The inner door of an incubator is a 1.5 mm stainless sheet with four windows. The strips left between them, 31 mm high and 486 mm long, are too soft. Design a stiffener for them.

1. It goes on the strip's chamber side. Window seals cover 4 mm along both edges there.
2. The shelves begin 30 mm behind the strip. The upright brackets that carry them, near both ends of the strip, begin 18 mm behind it.
3. The middle strip has a gas port at its centre: a 6.35 mm thread through sheet and stiffener, with a nut of 11 mm across flats on the chamber side. Its cap is pushed and pulled with up to 35 N.
4. The seals are squeezed by only 1 mm, so the strip should move less than half of that.
5. Humid air at 37 °C, 130 °C when sterilising, wiped with ethanol.
6. Three strips to a door, 2,400 pieces a year, all alike.

A bare strip, 31 x 1.5 mm, has a second moment of 8.7 mm⁴; 35 N at its middle would bend it by some 50 mm. It needs depth rather than thickness.

A channel of 1.5 mm 304, 20 mm wide with 14 mm flanges, has about 1,300 mm⁴. The same 35 N then moves it 35 x 486³/(48 x 193,000 x 1,300) = 0.33 mm, even counted as simply supported.

The seals leave 23 mm between them, so 20 mm fits with 1.5 mm a side. The flanges point into the chamber and stay 16 mm clear of the shelves and 4 mm clear of their brackets, which set the limit on depth. Between them is 17 mm, enough for the port's nut.

It is 488 mm long, laser cut, bent twice and welded to the strip. All three have the 6.5 mm port hole, so there is one part to stock.

The part in CadQuery (millimetres):

```python
"""Frame bar."""

import cadquery as cq

T = 1.5
BAR = (20, 488)
BAR_D = 14

channel = (
    cq.Workplane("XY")
    .box(*BAR, BAR_D, centered=(True, True, False))
    .edges("|Y and <Z")
    .fillet(2 * T)
)
inside = (
    cq.Workplane("XY", origin=(0, 0, T))
    .box(BAR[0] - 2 * T, BAR[1], BAR_D - T, centered=(True, True, False))
    .edges("|Y and <Z")
    .fillet(T)
)

result = (
    channel.cut(inside)
    .faces("<Z")
    .workplane(centerOption="CenterOfBoundBox")
    .hole(6.5)
)
```
